This part is the backbone of a small robot's gripper. It holds the motor, closes the top of the mechanism and fixes the gripper to the arm. Datum: the motor's axis at its mounting face; x forward, y sideways, z up.

- Motor: 37 mm across, behind x = 0, with an M14 nose 10 mm long and a nut.
- Arm plates: inner faces at y = ±35.3. Dowels of 3.98 mm round M3 bolts at x = −6, z = ±6.5 set the gripper's angle.
- Six pillars with M3 threads, their tops at z = 13.8, at (34, ±25.6), (66, ±10) and (10, ±19).
- A lower plate from z = −13.8 to −15 has slots at x = 0.6, y = ±26, each 1.45 x 8.5 mm. It should share the motor's thrust.
- Thrust on the nose: up to 240 N backwards.
- The whole robot, 22 N, may be lifted by this part.
- Fifty a year, for indoor use.

Four faces are needed: one across the motor, one above the mechanism and one against each arm plate. Separate plates would need brackets and would add up errors between motor and pillars. I fold them from one laser-cut blank of 1.2 mm DC01 instead, which needs no special tool at 50 a year.

The motor wall is 65.8 mm wide with a 14.2 mm hole. The upper plate folds forward from its top edge, runs to x = 73 and narrows from 69 to 26 mm, following the pillars. Two slots, 6 mm wide, lie across its middle.

Two ears, 22 mm tall, fold back and lie flat against the arm plates. Their 4 mm holes are drilled and reamed after folding, because bend errors would otherwise tilt the gripper.

The wall's lower edge has two 8 mm tabs that enter the lower plate's slots. Without them all 240 N of thrust would reach the pillars through the one upper fold. The frame is powder-coated with its four ear holes plugged and its two tabs masked. A coat of 0.06 mm would close the holes to 3.88 mm, too small for the 3.98 mm dowels, and would take 0.12 mm of the tabs' 0.25 mm play.

The model, in build123d:

```python
"""Gripper frame. One blank: the motor wall, the upper plate folded forward, and two ears folded back."""

from build123d import *

SHEET = 1.2  # all black sheet
BEND_R = 1.2
M3_CLOSE = 3.2
PLAY = 0.2
NOSE_HOLE = 14.2
MODULE = 1.25
TEETH = 29
WORM_D = 15  # single start, right hand
PITCH_R = MODULE * TEETH / 2
CENTRES = PITCH_R + WORM_D / 2
GEAR_W = 12.4
ARM_IN = 35.3
ARM_OUT = ARM_IN + SHEET
LINK_TOP = GEAR_W / 2 + SHEET
PLATE_IN = LINK_TOP + GEAR_W / 2 + PLAY
PLATE_OUT = PLATE_IN + SHEET
PLATE_HALF, PLATE_WAIST, PLATE_L, PLATE_NOSE = 34.5, 38, 73, 13
WALL_HALF = ARM_IN - SHEET - BEND_R
EAR_L, EAR_W, BOLT_X, BOLT_Z = 11.5, 22, -6, 6.5  # ears behind the arm plates
DOWEL_HOLE = 4
FOOT_TAB_Y = 26
FOOT_TAB_W = 8
WINDOWS = [(30, 22), (44, 20)]
WINDOW_W = 6
CRANK_AT, ROCKER_AT, STAY_AT = (34, CENTRES), (66, 10), (10, 19)
HANGING = (Align.CENTER, Align.CENTER, Align.MAX)


def both_sides(*points):
    return [(x, side * y) for x, y in points for side in (1, -1)]


def gripper_plate_sketch(start, windows=()):
    side = [(start, WALL_HALF), (STAY_AT[0], PLATE_HALF), (PLATE_WAIST, PLATE_HALF), (PLATE_L, PLATE_NOSE)]
    with BuildSketch() as plate:
        Polygon(*[(x, -y) for x, y in side], *side[::-1], align=None)
        fillet(plate.vertices().filter_by(lambda v: v.X > STAY_AT[0] + 1), 4)
        with Locations(both_sides(CRANK_AT, ROCKER_AT, STAY_AT)):
            Circle(M3_CLOSE / 2, mode=Mode.SUBTRACT)
        for x, length in windows:
            with Locations((x, 0)):
                SlotOverall(length, WINDOW_W, rotation=90, mode=Mode.SUBTRACT)
    return plate.sketch


WALL_FOOT = 0.5 - PLATE_IN

outer = BEND_R + SHEET
with BuildPart() as frame:
    with BuildSketch(Plane.XZ) as section:
        Polygon((0, WALL_FOOT), (SHEET, WALL_FOOT), (SHEET, PLATE_IN), (outer + 1, PLATE_IN), (outer + 1, PLATE_OUT), (0, PLATE_OUT), align=None)
        fillet(section.vertices().sort_by_distance((SHEET, PLATE_IN))[0], BEND_R)
        fillet(section.vertices().sort_by_distance((0, PLATE_OUT))[0], outer)
    extrude(amount=WALL_HALF, both=True)
    extrude(Plane.XY.offset(PLATE_IN) * gripper_plate_sketch(outer + 1, WINDOWS), amount=SHEET)
    with Locations([(SHEET / 2, side * FOOT_TAB_Y, WALL_FOOT) for side in (1, -1)]):
        Box(SHEET, FOOT_TAB_W, PLATE_OUT + WALL_FOOT, align=HANGING)
    with BuildSketch() as ears:
        Polygon((0, WALL_HALF - 1), (SHEET, WALL_HALF - 1), (SHEET, ARM_IN), (-EAR_L, ARM_IN), (-EAR_L, ARM_IN - SHEET), (0, ARM_IN - SHEET), align=None)
        fillet(ears.vertices().sort_by_distance((0, ARM_IN - SHEET))[0], BEND_R)
        fillet(ears.vertices().sort_by_distance((SHEET, ARM_IN))[0], outer)
        mirror(about=Plane.XZ)
    extrude(amount=EAR_W / 2, both=True)
    with BuildSketch(Plane.YZ):
        Circle(NOSE_HOLE / 2)
    extrude(amount=outer, both=True, mode=Mode.SUBTRACT)
    with BuildSketch(Plane.XZ):
        with Locations(both_sides((BOLT_X, BOLT_Z))):
            Circle(DOWEL_HOLE / 2)
    extrude(amount=ARM_OUT, both=True, mode=Mode.SUBTRACT)

result = frame.part
```
